Eighteen of these make a three-phase winding, six in series a phase, for a wheel motor with 10 pole pairs; that is 360,000 a year. Each sits on an insulated tooth that measures 4.34 × 20.2 mm with 1 mm corners and gives 13.2 mm of length between shoe and yoke, with its neighbours at 20 degrees. A tooth's flux peaks at 0.128 mWb (winding factor 0.945), the drive gives 12.9 V a phase, the motor must reach 300 rpm free and take 8.1 A in a short stall at 80 °C, and the winding machine fills at most half of the 60 mm² slot.

Free speed sets the turns. At 300 rpm the electrical speed is 314 rad/s, so 6 × 55 × 0.945 × 0.128 mWb × 314 = 12.5 V, just under the 12.9 V available. Fifty-seven turns would use all of it.

Resistance and fill then set the wire. Copper of 0.55 mm, 0.59 mm over its enamel, puts 110 × 0.238 = 26 mm² in a slot, or 44%. A mean turn of 53 mm gives 1.27 ohm a phase, 1.57 ohm at 80 °C, and 12.9/1.57 = 8.2 A, just above the 8.1 A asked for.

The slot narrows toward the yoke, so the four layers get shorter: 43, 33, 23 and 11 passes, each starting or ending near the shoe. This leaves a lane of about 0.7 mm between neighbouring coils. The wire advances half of its 0.6 mm pitch over each end of the tooth.

The model, in CadQuery:

```python
"""Coil."""

import math
import cadquery as cq

SHEETS, SHEET_T = 52, 0.35
STACK = SHEETS * SHEET_T
TOOTH_W = 3.9
LINER_T = 0.19
LINER_PLAY = 0.03
LINER_SIDE = TOOTH_W / 2 + LINER_PLAY + LINER_T
CROWN_H = 1  # rounded cap on each tooth's end
WIRE_D = 0.59
WIRE_PITCH = 0.6
LAYERS = ((21, 0), (0.5, 16.5), (11, 0), (0.5, 5.5))  # where each layer starts and ends, in pitches from the shoe
COIL_W, COIL_L = 2 * LINER_SIDE + 0.02, STACK + 2 * CROWN_H + 0.02  # inside
COIL_R = CROWN_H
BEND_STEPS = [math.radians(a) for a in (0, 30, 60, 90)]


def coil_passes():
    """Each run of the wire through a slot: how far it lies from the insulator, and from the tooth's shoe."""
    passes = []
    for layer, (first, last) in enumerate(LAYERS):
        count = round(2 * abs(last - first))
        passes += [((layer + 0.5) * WIRE_PITCH, (first + (last - first) * n / count + 0.5) * WIRE_PITCH) for n in range(count + 1)]
    return passes


def coil_path():
    """The wire's two ends, and each bend as start, way in, way out, radius and advance along the tooth.

    Z runs from the shoe inward and Y along the slots. The wire moves on by half a pitch over each end of the tooth;
    where it skips to a shorter layer, it does so in the second bend.
    """
    passes, bends = coil_passes(), []
    for n, ((build, z), (next_build, next_z)) in enumerate(zip(passes, passes[1:])):
        side = 1 if n % 2 else -1
        along, over, radius, next_radius = cq.Vector(0, side, 0), cq.Vector(-side, 0, 0), COIL_R + build, COIL_R + next_build
        early = (next_z - z) / 2 if abs(next_z - z) < WIRE_PITCH else 0
        top = side * (COIL_L / 2 + next_build)
        bends += [(cq.Vector(side * (COIL_W / 2 + build), top, z) - along * radius, along, over, radius, early),
                  (cq.Vector(-side * (COIL_W / 2 + next_build), top, z + early) - over * next_radius, over, -along, next_radius, next_z - z - early)]
    (build, z), (last_build, last_z) = passes[0], passes[-1]
    return cq.Vector(-COIL_W / 2 - build, COIL_L / 2 + build, z), cq.Vector(COIL_W / 2 + last_build, COIL_L / 2 + last_build, last_z), bends


first, last, bends = coil_path()
edges, at = [], first
for start, way_in, way_out, radius, advance in bends:
    turn = [start + (way_in * math.sin(a) + way_out * (1 - math.cos(a))) * radius + cq.Vector(0, 0, advance * 2 * a / math.pi) for a in BEND_STEPS]
    if abs(advance) > WIRE_PITCH:  # the wire eases into and out of a skip
        turn[0], turn[-1] = turn[0] - way_in * WIRE_D, turn[-1] + way_out * WIRE_D
    edges += [cq.Edge.makeLine(at, turn[0]), cq.Edge.makeSpline(turn, tangents=[way_in, way_out], scale=False)]
    at = turn[-1]
path = cq.Wire.assembleEdges([*edges, cq.Edge.makeLine(at, last)])

result = (
    cq.Workplane("XZ", origin=first.toTuple())
    .circle(WIRE_D / 2)
    .sweep(path, transition="transformed", clean=False)
)
```
